Both long sides of a welding cart carry a large sign with the product's name, to be read across a workshop. It lies on a flat, painted sheet steel panel, 840 mm long and 490 mm high, centred on it. Rows of cooling slots run above and below; the nearest slot edges are 82 mm from the panel's middle line and must stay open. The sign shouldn't stand out further than the panel's screw heads, which are 3.3 mm high, or it will catch on door frames. It gets wiped down with the cart. With two on each cart, that makes 600 a year.

White acrylic sheet is coloured right through, so wiping can't wear the colour off, and a laser cuts it with a smooth edge and no tool. I make the plate 668 × 158 mm. That uses nearly the whole band between the slots, stays 3 mm clear of them on each side, and leaves 86 mm of panel at each end.

At 2 mm thick it stays below the screw heads. It lies flat on the panel and is glued over its back, so it needs no stiffness of its own, no screw holes and no screws that would stand proud. The corners have 3 mm radii, because a sharp acrylic corner chips and is the first place to lift. Spatter would mark it, as it would the paint around it.

A blank plate would be no sign, so it bears the product's name, CART-MOUNTED WELDING COBOT, in capitals 50 mm high, a 200th of a 10 m reading distance. They stand in two lines. The longer is 535 mm long, and the two take 120 mm of the plate's height with the 20 mm between them.

The same laser cuts the letters right through, and the panel's red paint shows in them. That needs no second colour and no loose letters to glue in. Bridges 5 mm wide hold the middles of A, B, D, O and R, which would otherwise fall out. The letters' corners are rounded by 1 mm, again against chipping. The adhesive film goes on the sheet's back before it is cut, so that none is left in the openings. Dust can settle in them, but their strokes are about 10 mm wide and only 2 mm deep, so a cloth reaches the paint.

With a name on it, the plate has a top. The cart's assembly sets the one on the −x side with its top edge down, so I ask the assembly's designer to turn that one by 180 degrees in its own plane. The product's parts list still gives both plates a pale red, in which red letters would hardly show, so it has to be changed to white.

CAD program (FreeCAD, mm):

```python
"""Side name plate."""

import math

import FreeCAD as App
import Part
from FreeCAD import Vector

SIDE_SIGN = (668, 158)
SIGN_T = 2
NAME = (("CART-MOUNTED", 10), ("WELDING COBOT", -60))  # each line, and its foot's height from the plate's middle
LETTER_UNIT = 5  # letters are 10 units high, with strokes and gaps of 2
# Outlines of the letters; each corner is two hexadecimal digits, across and up. Closed letters come in halves, with bridges between that hold their middles.
LETTERS = {
    " ": [],
    "-": ["04 44 46 06"],
    "A": ["00 20 23 33 35 25 28 38 3A 2A 08", "50 70 78 5A 4A 48 58 55 45 43 53"],
    "B": ["00 30 32 22 24 34 36 26 28 38 3A 0A", "40 60 71 74 65 76 79 6A 4A 48 58 56 46 44 54 52 42"],
    "C": ["20 50 72 73 53 52 22 28 58 57 77 78 5A 2A 08 02"],
    "D": ["00 30 32 22 28 38 3A 0A", "40 50 72 78 5A 4A 48 58 52 42"],
    "E": ["00 70 72 22 24 64 66 26 28 78 7A 0A"],
    "G": ["20 50 72 75 45 43 53 52 22 28 58 57 77 78 5A 2A 08 02"],
    "I": ["00 20 2A 0A"],
    "L": ["00 70 72 22 2A 0A"],
    "M": ["00 20 27 53 87 80 A0 AA 8A 56 2A 0A"],
    "N": ["00 20 26 50 70 7A 5A 54 2A 0A"],
    "O": ["20 30 32 22 28 38 3A 2A 08 02", "40 50 72 78 5A 4A 48 58 52 42"],
    "R": ["00 20 24 34 36 26 28 38 3A 0A", "50 70 74 65 76 79 6A 4A 48 58 56 46 44 54"],
    "T": ["20 40 48 68 6A 0A 08 28"],
    "U": ["20 50 72 7A 5A 52 22 2A 0A 02"],
    "W": ["00 20 54 80 A0 AA 8A 83 57 23 2A 0A"],
}


def rounded_polygon(corners, radius):
    """The face inside the (x, y) corners, each rounded to the radius."""
    points = [Vector(x, y, 0) for x, y in corners]
    arcs = []
    for k, here in enumerate(points):
        back = (points[k - 1] - here).normalize()
        ahead = (points[(k + 1) % len(points)] - here).normalize()
        half = back.getAngle(ahead) / 2
        reach = radius / math.tan(half)
        middle = (back + ahead).normalize() * (radius / math.sin(half) - radius)
        arcs.append((here + back * reach, here + middle, here + ahead * reach))
    edges = []
    for k, (start, middle, end) in enumerate(arcs):
        edges.append(Part.Arc(start, middle, end).toShape())
        edges.append(Part.LineSegment(end, arcs[(k + 1) % len(arcs)][0]).toShape())
    return Part.Face(Part.Wire(edges))


def lettering():
    """The openings that spell the name, each line centred on the plate. The panel's red paint shows through them."""
    openings = []
    for line, foot in NAME:
        x, outlines = 0, []
        for letter in line:
            drawn = [[(int(c[0], 16), int(c[1], 16)) for c in outline.split()] for outline in LETTERS[letter]]
            outlines += [[(x + across, up) for across, up in outline] for outline in drawn]
            x += 2 + max((across for outline in drawn for across, _ in outline), default=2)
        for outline in outlines:
            corners = [(LETTER_UNIT * (across - x / 2 + 1), foot + LETTER_UNIT * up) for across, up in outline]
            openings.append(rounded_polygon(corners, 1))
    return openings


name = lettering()
size = SIDE_SIGN
thickness = SIGN_T
corner = 3

w, h = size[0] / 2, size[1] / 2
up = Vector(0, 0, thickness)
plate = rounded_polygon([(-w, -h), (w, -h), (w, h), (-w, h)], corner).extrude(up)

result = plate.cut([opening.extrude(up) for opening in name])
Part.show(result)
```
